- Cushions the end of heel travel in a prosthetic foot, one pad on each half of a split heel plate.
- Datum: the heel plate's centreline, on its flat upper face.
- Each half of the plate starts 1 mm from the centreline and is about 25 mm wide.
- The steel stop above reaches 18.5 mm to each side. It meets the pad nearly parallel.
- Estimated load: 1.1 kN on the pair at the heel proof load of 2,240 N. Allow about 30 % squeeze at full travel.
- Wet shoes and sweat.
- 4,000 pads a year.

A flat block is enough, because the stop arrives nearly parallel to the plate. Rubber sheet cut on a steel-rule die needs only a cheap tool, and the same pad fits either half.

The pad is 4 mm thick, so a 30 % squeeze gives 1.2 mm of soft travel before the heel is held. It is 16 mm wide. Centred 9.5 mm from the centreline it spans 1.5 to 17.5 mm, clear of the split on one side and inside the stop's edge on the other. Its length is 27 mm.

The corners have a 1.5 mm radius, which leaves no sharp tip to start peeling. Both faces are plain, and one of them is glued.

The model, in CadQuery:

```python
"""Heel pad. The origin is the middle of its glued face, 9.5 mm to the side of the heel plate's centreline."""

import cadquery as cq

PAD_L = 27
PAD_W = 16
PAD_T = 4
PAD_R = 1.5

result = (
    cq.Workplane("XY")
    .rect(PAD_L, PAD_W)
    .extrude(PAD_T)
    .edges("|Z")
    .fillet(PAD_R)
)
```
